Between a robot's elbow casting and its rubber hand runs this forearm. Lengths count from the casting's shoulder, which is 38 mm across. From the shoulder stands a 30 mm spigot, 16 mm long, with an M4 thread across it 8 mm out, open at both sides. The hand is a 47 mm ball with a 27 mm neck that begins at 132 mm; it is bonded on through a 16 mm bore, 31 mm deep. The elbow's peak torque can press the hand with 116 N, and the robot often falls on its hands. Every gram here loads the shoulder. Two per robot, so 1,200 a year.

Everything it meets is round, so I turn it from 6061 bar and add only the cross holes on the mill. Outside, it keeps 38 mm over the screws and then tapers to the hand's 27 mm neck.

To save weight it is bored 22 mm from the elbow end to a depth of 120 mm, which leaves about 3 mm of wall at the thin end and a solid end for the hand. The first 17 mm are opened to 30 mm for the spigot. Two M4 button screws sit in 8 mm spot faces, with 1.5 mm of wall under their heads.

The hand's stem is 15.9 mm thick, for a film of adhesive, and 30 mm long. At its root 116 N × 30 mm gives about 9 MPa, so working loads are small and the rest is reserve for falls.

CAD program (build123d, mm):

```python
"""Forearm."""

import math
from build123d import *

CLEAR = {2: 2.2, 2.5: 2.7, 3: 3.4, 4: 4.5, 5: 5.5, 6: 6.6}  # ISO 273
BOND = 0.06
FOREARM_ROOT = [(20, 48, 44), (45, 44, 42), (70, 38, 38)]  # place, depth, width
FOREARM_SPIGOT = (30, 16)
FOREARM_SCREW, FOREARM_SPOT_FACE = 8, 8
WRIST = (202, 27)
BALL_STEM = (16, 30)
BASE = (Align.CENTER, Align.CENTER, Align.MIN)


def outline(points, plane=Plane.XY):
    """A sketch through corners (x, y) or (x, y, radius)."""
    with BuildSketch(plane, mode=Mode.PRIVATE) as sketch:
        with BuildLine():
            Polyline(*[p[:2] for p in points], close=True)
        make_face()
        for x, y, radius in (p for p in points if len(p) > 2 and p[2]):
            fillet(sketch.vertices().sort_by_distance((x, y, 0))[0], radius)
    return sketch.sketch


def chamfered(profile):
    """The corners of a half section whose points are (radius, z) or (radius, z, chamfer)."""
    out = []
    for k, (r, z, *edge) in enumerate(profile):
        for other in (profile[k - 1], profile[(k + 1) % len(profile)]) if edge else ():
            share = edge[0] / math.dist((r, z), other[:2])
            out.append((r + (other[0] - r) * share, z + (other[1] - z) * share))
        out += [] if edge else [(r, z)]
    return out


def half_section(profile):
    return outline(chamfered(profile), Plane.XZ)


def boss(places, d, z0, z1, mode=Mode.ADD):
    """A cylinder from z0 to z1 at each place."""
    with Locations(*[place * Pos(0, 0, min(z0, z1)) for place in places]):
        return Cylinder(d / 2, abs(z1 - z0), align=BASE, mode=mode)


def bore(places, d, z0, z1, lead=0):
    """A hole from its mouth at z0 to z1 at each place, with a lead-in chamfer."""
    if not lead:
        return boss(places, d, z0, z1, Mode.SUBTRACT)
    cutter = revolve(half_section([(0, z0), (d / 2 + lead, z0), (d / 2, z0 + math.copysign(lead, z1 - z0)), (d / 2, z1), (0, z1)]), Axis.Z, mode=Mode.PRIVATE)
    with Locations(*places):
        return add(cutter, mode=Mode.SUBTRACT)


def forearm_profile():
    (start, wide, _), (spigot, deep), (stem, stem_length) = FOREARM_ROOT[-1], FOREARM_SPIGOT, BALL_STEM
    length = WRIST[0] - start
    return [(0, length - 12), (11, length - 12), (11, deep + 1), (spigot / 2, deep + 1), (spigot / 2, 0, 0.5), (wide / 2, 0, 0.4), (wide / 2, 2 * FOREARM_SCREW),
            (WRIST[1] / 2, length), (stem / 2 - BOND, length), (stem / 2 - BOND, length + stem_length, 1), (0, length + stem_length)]


FOREARM_SEAT = FOREARM_SPIGOT[0] / 2 + 1.5

across = [Plane.YZ.location * Pos(0, FOREARM_SCREW)]
with BuildPart() as forearm:
    revolve(half_section(forearm_profile()), Axis.Z)
    bore(across, CLEAR[4], -20, 20)
    for way in (-1, 1):
        bore(across, FOREARM_SPOT_FACE, way * FOREARM_SEAT, way * 20)

result = forearm.part
```
